This is the cylinder body of a pneumatic pallet damper; 600 a year. Datum: the plunger's axis at the front face.

- Piston: 37.6 mm, with seal and guide ring for a 38 H8 bore. Its tail comes 66.5 mm back.
- Gland: 37.95 mm spigot; oval flange 56 × 38.2 × 4 mm, kept below the front face; M4 screws 23 mm either side.
- Guide pin: 6 mm, 21 mm left and 15 mm up seen from the front, entering 40 mm.
- Bracket: 21 mm below the axis, ending 57 mm back. Its M6 screws are 45 mm apart across, 9 and 49 mm back, and enter 8.4 mm.
- Air: G1/8 from below. An M8 × 0.75 throttle needle, set from above, shuts on a 2.5 mm orifice. Its O-ring seals in a 6 mm bore, and a circlip DIN 472 8 × 0.8 keeps it in.
- A steel stop lands on the front with up to 1,500 N.
- Trapped air: 16 bar.
- Top: at most 28 mm above the axis. Width: 70 mm.

The body has to hold 16 bar, guide a seal and take air from below with adjustment from above. I mill it from 6061-T6 bar, 84 × 60 × 42 mm.

The bore is blind, 38 mm by 67 mm deep, so there is no rear cap to seal. It leaves 0.5 mm behind the piston. The thinnest cylinder wall is 2 mm, and sees 1.6 × 19 / 2 = 15 MPa.

Port and throttle share one line 74 mm back, in the solid end. A 5.5 mm drilling from the bore's floor leads into the throttle and needs no plug. The seal's wall has no hole or groove.

The front recess is 4.5 mm deep, which puts the 4 mm gland flange 0.5 mm below the landing face. The pin's hole is 6.4 mm, loose enough not to bind the plunger, and 42 mm deep.

Hard anodising protects the landing face and the pin's hole. The bore is honed after it, for the seal.

CAD program (build123d, mm):

```python
"""Housing, modelled upside down: x = 0 is its front, z = 0 its top in use, and the plunger's axis lies at z = 21."""

import math
from build123d import *

EDGE = 0.5  # broken edges and lead-ins
HOLE_EDGE = 0.4  # countersinks
DRILL_POINT = 140  # point angle of blind holes
HOUSING_L, HOUSING_W, HOUSING_H = 84, 60, 42
HOUSING_R, FRONT_R = 4, 1  # corners of the closed end and of the front
AXIS_Z = HOUSING_H / 2
BORE_D, BORE_L = 38, 67  # H8, honed to Ra 0.4 after anodising; no hole or groove breaks its wall
MOUNT_ALONG, MOUNT_ACROSS = 40, 45  # four M6, shared with the bracket
MOUNT_FRONT = 9
M6 = 6
M6_CORE = 5
M4 = 4
M4_CORE = 3.3
MOUNT_TAPPED, MOUNT_DRILLED = 11, 14
PORT_X = -74
PORT_D = 9.73
PORT_CORE = 8.8
PORT_TAPPED, PORT_DRILLED = 8.5, 10
RECESS_D, RECESS_EAR, RECESS_L = 39.2, 5.5, 4.5  # takes the gland's flange, below the face that the stop lands on
EAR_Y, EAR_TAPPED, EAR_DRILLED = 23, 10, 12.5  # the gland's two M4 screws
SEAL_LEAD = 30  # half angle of the lead-ins that seals pass
CROSS_D, CROSS_Z, CROSS_L = 5.5, 24, 6  # from the bore's floor into the throttle
LAND_EDGE = 0.3
NEEDLE_D, NEEDLE_PITCH = 8, 0.75  # M8 x 0.75
NEEDLE_CORE = NEEDLE_D - NEEDLE_PITCH
THROTTLE_TAPPED = 14
THROTTLE_DRILLED = 15.5
VALVE_D, PILOT_D = 6, 5.8  # reamed, and drilled before that
SEAT_Z, SEAT_D = 28, 2.5  # the orifice, reamed H7; its rim is the needle's only seat
CLIP_Z, CLIP_GROOVE, CLIP_SLOT = 0.8, 8.4, 0.9  # groove to DIN 472
PIN_Y, PIN_Z = 21, -15  # from the plunger's axis
PIN_HOLE, PIN_DRILLED = 6.4, 42  # in the housing, hard anodised; loose, so that the pin never binds the plunger
MOUNT_HOLES = [(-MOUNT_FRONT - k * MOUNT_ALONG, side * MOUNT_ACROSS / 2) for k in (0, 1) for side in (-1, 1)]
EARS = [(-EAR_Y, 0), (EAR_Y, 0)]
LEAD_L = EDGE / math.tan(math.radians(SEAL_LEAD))


def point_length(d):
    return d / 2 / math.tan(math.radians(DRILL_POINT / 2))


def turned(profile):
    """A solid of revolution about z, through (diameter, z) corners."""
    with BuildPart(mode=Mode.PRIVATE) as part:
        with BuildSketch(Plane.XZ) as section:
            Polygon(*[(d / 2, z) for d, z in profile], align=None)
        revolve(section.sketch, Axis.Z)
    return part.part


def stepped_hole(steps, pointed=False):
    """What a hole takes out below z = 0, through (diameter, depth) corners; it ends flat or in the drill's point."""
    d, depth = steps[-1]
    return turned([(0, 0), *[(d, -depth) for d, depth in steps], (0, -depth - pointed * point_length(d))])


def tapped_hole(d, core, tapped, drilled):
    return stepped_hole([(d + EDGE, 0), (d, EDGE / 2), (d, tapped), (core, tapped), (core, drilled)], pointed=True)


def flange_corners(less=0):
    """The oval of the gland's recess, or one that much smaller, as (y, z, radius) corners."""
    waist, ear = RECESS_D / 2 - less, RECESS_EAR - less
    slant = math.acos((waist - ear) / EAR_Y)
    across, high = waist / math.cos(slant), waist / math.sin(slant)
    return [(0, high, waist), (across, 0, ear), (0, -high, waist), (-across, 0, ear)]


def oval_flange(depth, less=0):
    """That oval, below z = 0."""
    corners = flange_corners(less)
    with BuildPart(mode=Mode.PRIVATE) as flange:
        with BuildSketch() as oval:
            Polygon(*[corner[:2] for corner in reversed(corners)], align=None)
            for y, z, radius in corners:
                fillet(oval.vertices().sort_by_distance((y, z, 0))[0], radius)
        extrude(oval.sketch, -depth)
    return flange.part


front = Plane.YZ.shift_origin((0, 0, AXIS_Z))
top = Plane((PORT_X, 0, 0), x_dir=(1, 0, 0), z_dir=(0, 0, -1))
with BuildPart() as housing:
    with BuildSketch() as plan:
        Rectangle(HOUSING_L, HOUSING_W, align=(Align.MAX, Align.CENTER))
        fillet(plan.vertices().group_by(Axis.X)[0], HOUSING_R)
        fillet(plan.vertices().group_by(Axis.X)[-1], FRONT_R)
    extrude(amount=HOUSING_H)
    chamfer(housing.edges().group_by(Axis.Z)[0] + housing.edges().group_by(Axis.Z)[-1], EDGE)
    # mounting threads and air port
    with Locations(*[(x, y, HOUSING_H) for x, y in MOUNT_HOLES]):
        add(tapped_hole(M6, M6_CORE, MOUNT_TAPPED, MOUNT_DRILLED), mode=Mode.SUBTRACT)
    with Locations((PORT_X, 0, HOUSING_H)):
        add(tapped_hole(PORT_D, PORT_CORE, PORT_TAPPED, PORT_DRILLED), mode=Mode.SUBTRACT)
    # the gland's recess and threads, and the cylinder with its lead-in
    with Locations(front):
        add(oval_flange(RECESS_L), mode=Mode.SUBTRACT)
    chamfer(housing.faces().sort_by(Axis.X)[-1].inner_wires()[0].edges(), LAND_EDGE)
    with Locations(front.offset(-RECESS_L)):
        add(stepped_hole([(BORE_D + 2 * EDGE, 0), (BORE_D, LEAD_L), (BORE_D, BORE_L - RECESS_L)]), mode=Mode.SUBTRACT)
        with Locations(*EARS):
            add(tapped_hole(M4, M4_CORE, EAR_TAPPED, EAR_DRILLED), mode=Mode.SUBTRACT)
    with Locations(Plane.YZ.offset(-BORE_L)):
        with Locations((0, CROSS_Z)):
            add(stepped_hole([(CROSS_D, 0), (CROSS_D, CROSS_L)], pointed=True), mode=Mode.SUBTRACT)
    # the guide pin's hole
    with Locations(front):
        with Locations((PIN_Y, PIN_Z)):
            add(stepped_hole([(PIN_HOLE + 2 * HOLE_EDGE, 0), (PIN_HOLE, HOLE_EDGE), (PIN_HOLE, PIN_DRILLED)], pointed=True), mode=Mode.SUBTRACT)
    # throttle: circlip groove, thread, sealing bore, seat and orifice
    with Locations(top):
        add(stepped_hole([(NEEDLE_D, 0), (NEEDLE_D, CLIP_Z), (CLIP_GROOVE, CLIP_Z), (CLIP_GROOVE, CLIP_Z + CLIP_SLOT), (NEEDLE_D, CLIP_Z + CLIP_SLOT),
                          (NEEDLE_D, THROTTLE_TAPPED), (NEEDLE_CORE, THROTTLE_TAPPED), (NEEDLE_CORE, THROTTLE_DRILLED),
                          (VALVE_D + 2 * EDGE, THROTTLE_DRILLED), (VALVE_D, THROTTLE_DRILLED + LEAD_L), (VALVE_D, SEAT_Z - EDGE),
                          (PILOT_D, SEAT_Z - EDGE), (PILOT_D, SEAT_Z), (SEAT_D, SEAT_Z), (SEAT_D, HOUSING_H - PORT_DRILLED)]), mode=Mode.SUBTRACT)

result = housing.part
```
